Each camera on a towed subsea tool stands at the end of a square aluminium tube, 40 mm with 1.5 mm walls, and this part joins the tube to the tool's plastic wall. Measure y along the tool and radius from its axis. The wall has a flat-bottomed recess at radius 198.5, 42.4 mm wide, from y = 272 to 369. Four M6 screws come up through it at 12 mm each side of the centre, at y = 298 and 348, reaching 10.5 mm into this part. The tube rises rearward at 25°, and the centre of its lower end is at y = 354, radius 223. A bump of 500 N can hit the camera, 326 mm behind that point. The tube must come off for repair. Sea water; 16 a year.

The bump puts 500 N × 326 mm = 163 N·m into the joint, so the tube needs support from inside over some length. The foot is milled from one piece of aluminium, profiled from the side, with a tongue that enters the tube.

The tongue is 36.7 mm square and 40 long, 0.3 under the tube's bore, and the tube's end rests on a shoulder. Two M6 threads in its underside hold the tube and let it be removed. Their 16 mm screws face the wall, and the nearer one has only 11 mm of room, so the foot must be unscrewed from the wall first. A 24 mm core, 65 deep, lightens it. The core is set 3 mm above the axis, which leaves about 9 mm of thread below. At its root the tongue sees 163,000 / 6,480 mm³ = 25 MPa.

The base is 42 mm wide and 89 long, to fill the recess's width and spread the moment along the plastic. Four blind M6 threads, 12.5 mm deep, take the screws from below. A pocket of 32 × 36 mm, 16 deep, between them saves weight.

The model, in CadQuery:

```python
"""Outrigger foot."""

import math
import cadquery as cq

PITCH = {3: 0.5, 4: 0.7, 5: 0.8, 6: 1.0, 8: 1.25, 10: 1.5}
COLLAR_R = 200  # to the outer flats
SHORT_SCREW_L = 20
WEB_T = 8
RECESS_DEEP = 1.5
RECESS_R = COLLAR_R - RECESS_DEEP
BACKING_T = 3
RISE = 25
COS, SIN = math.cos(math.radians(RISE)), math.sin(math.radians(RISE))
TUBE_ROOT = (354, 223)  # y and radial of the tube's axis
TONGUE_W, TONGUE_L, TONGUE_EDGE, TONGUE_CHAMFER = 36.7, 40, 1, 0.5
TONGUE_SCREW_AT, TONGUE_SCREW_L = (12, 29), 16
FOOT_W, FOOT_FROM, FOOT_FILLET = 42, 276, 6.5
FOOT_TOE, FOOT_TREAD, FOOT_TREAD_YS, FOOT_TOP_FROM = 204, 221, (288, 312), 328
FOOT_SCREW_YS, FOOT_SCREW_HALF = (298, 348), 12
FOOT_HOLLOW, FOOT_HOLLOW_DEEP, FOOT_CORE_D, FOOT_CORE_L, FOOT_CORE_UP = ((-16, 16), (305, 341), 6), 16, 24, 65, 3


def tapped(plane, points, d, depth):
    """Blind tapped holes, with the tap drill running three pitches deeper."""
    pitch = PITCH[d]
    threads = cq.Workplane(plane).pushPoints(points).circle(d / 2).extrude(depth)
    drills = cq.Workplane(plane).pushPoints(points).circle((d - pitch) / 2).extrude(depth + 3 * pitch)
    return threads.union(drills)


def along_tube(s, up=0):
    """y and radial of a point s along an outrigger's axis and up from it."""
    return TUBE_ROOT[0] + s * COS - up * SIN, TUBE_ROOT[1] + s * SIN + up * COS


FOOT_HEEL = (RECESS_R - TUBE_ROOT[1]) / COS  # where the tube's shoulder meets the wall
FOOT_TO = along_tube(0, FOOT_HEEL)[0]
FOOT_SCREWS = [(x, y) for x in (-FOOT_SCREW_HALF, FOOT_SCREW_HALF) for y in FOOT_SCREW_YS]


def tongue():
    """The square end that stands in the tube."""
    axis = cq.Vector(0, COS, SIN)
    outline = cq.Sketch().rect(TONGUE_W, TONGUE_W).vertices().fillet(TONGUE_EDGE)
    end = (
        cq.Workplane(cq.Plane((0, *along_tube(0)), (1, 0, 0), axis))
        .placeSketch(outline)
        .extrude(TONGUE_L)
        .faces(cq.selectors.DirectionMinMaxSelector(axis))
        .edges()
        .chamfer(TONGUE_CHAMFER)
    )
    underside = cq.Plane((0, *along_tube(0, -TONGUE_W / 2)), axis, (0, -SIN, COS))
    return end.cut(tapped(underside, [(k, 0) for k in TONGUE_SCREW_AT], 6, TONGUE_SCREW_L))


top = along_tube(0, FOOT_W / 2)
foot = (
    cq.Workplane("YZ")
    .polyline([
        (FOOT_FROM, RECESS_R), (FOOT_TO, RECESS_R), top, (FOOT_TOP_FROM, top[1]),
        (FOOT_TREAD_YS[1], FOOT_TREAD), (FOOT_TREAD_YS[0], FOOT_TREAD), (FOOT_FROM, FOOT_TOE),
    ])
    .close()
    .extrude(FOOT_W / 2, both=True)
    .edges(cq.selectors.NearestToPointSelector((0, FOOT_TREAD_YS[1], FOOT_TREAD)))
    .fillet(FOOT_FILLET)
    .union(tongue())
)

wall = cq.Plane((0, 0, RECESS_R), (1, 0, 0), (0, 0, 1))
xs, ys, r = FOOT_HOLLOW
hollow = (
    cq.Workplane(wall)
    .center(sum(xs) / 2, sum(ys) / 2)
    .rect(xs[1] - xs[0], ys[1] - ys[0])
    .extrude(FOOT_HOLLOW_DEEP)
    .edges("|Z")
    .fillet(r)
)
core = (
    cq.Workplane(cq.Plane((0, *along_tube(TONGUE_L, FOOT_CORE_UP)), (1, 0, 0), (0, -COS, -SIN)))
    .circle(FOOT_CORE_D / 2)
    .extrude(FOOT_CORE_L)
)
foot_screws = tapped(wall, FOOT_SCREWS, 6, SHORT_SCREW_L - BACKING_T - WEB_T + RECESS_DEEP + 2)

result = foot.cut(hollow).cut(foot_screws).cut(core)
```
